Main switch and charging jack of a round robot vacuum sit side by side in its skirt. Design the plate that carries them. It should need no fasteners, and nothing may stand out where furniture can catch it.

Origin: middle of the opening, 141.3 mm from the robot's axis; z points outward.
- Skirt: outside radius 147, inside 144.5. Opening 17.15 high and 35.5 wide at its foot, each side leaning in 3°. Its foot is the chassis rim, 8.5 below the origin.
- Behind: two upright chassis ribs at x ±19.5, front edges at z −2.4.
- Rocker switch: cut-out 13.5 x 8.5, snaps behind a panel of 1.8; frame 15 wide, rocker 3.7 high, snaps 14.6 across.
- Jack: M8 thread, 10 mm collar, 2 high; nut 13 across flats.

Plugging in pushes inward by hand force. The skirt is lowered over the plate at assembly. 200,000 a year.

The skirt comes down from above, so it can trap the plate against the two ribs. I make a flange 44 mm wide and 1.8 mm thick, which reaches past the opening on both sides. It lies 0.6 mm in front of the ribs, and they take the push of the plug. Two low ridges near its ends face the curved skirt and limit the play the other way.

A frame, 34 x 17 mm and 4.4 mm deep, fills the opening with 0.3 mm at the sides, which lean 3° as the opening does. Its corners stay inside the 147 mm radius. The rocker rises 3.7 mm, so it stays within the frame.

Switch and jack stand 15 mm apart. The corner of the jack's nut then clears the switch's snap by 0.2 mm, so they cannot come closer.

ABS is tough enough for the snaps, and the whole plate draws from a simple two-part mould.

The model, in CadQuery:

```python
"""Switch plate."""

import math
import cadquery as cq

DRAFT = 0.6
SHUT_OFF = 3  # lean of the sides of the skirt's opening, which the frame follows
PORT_W = 34
PORT_H = 17
ROCKER_X = -6.5
JACK_X = 8.5


def rise(run, angle):
    return run * math.tan(math.radians(angle))


def port_frame(inset, r):
    """Its sides lean with the notch in the skirt."""
    x, y = PORT_W / 2 - inset, PORT_H / 2 - inset
    lean = rise(y, SHUT_OFF)
    corners = [(x + lean, -y), (x - lean, y), (-x + lean, y), (-x - lean, -y)]
    return cq.Sketch().polygon([*corners, corners[0]]).vertices().fillet(r)


plate = (
    cq.Workplane("XY", origin=(0, 1.5, -1.8))
    .rect(44, PORT_H + 3)
    .extrude(1.8)
    .edges("|Z")
    .fillet(1)
)
plate = plate.union(cq.Workplane("XY").placeSketch(port_frame(0, 1)).extrude(4.4, taper=DRAFT))
plate = plate.cut(cq.Workplane("XY").placeSketch(port_frame(1.5, 0.6)).extrude(4.4, taper=-DRAFT))
plate = plate.union(cq.Workplane("XY").pushPoints([(-20.1, 1), (20.1, 1)]).rect(1.4, 16).extrude(1.1))

# rocker cut-out 13.5 x 8.5; M8 jack
cutouts = (
    cq.Workplane("XY", origin=(0, 0, -1.8))
    .moveTo(ROCKER_X, 0)
    .rect(13.5, 8.5)
    .moveTo(JACK_X, 0)
    .circle(8.1 / 2)
    .extrude(1.8)
)
plate = plate.cut(cutouts)

result = plate
```
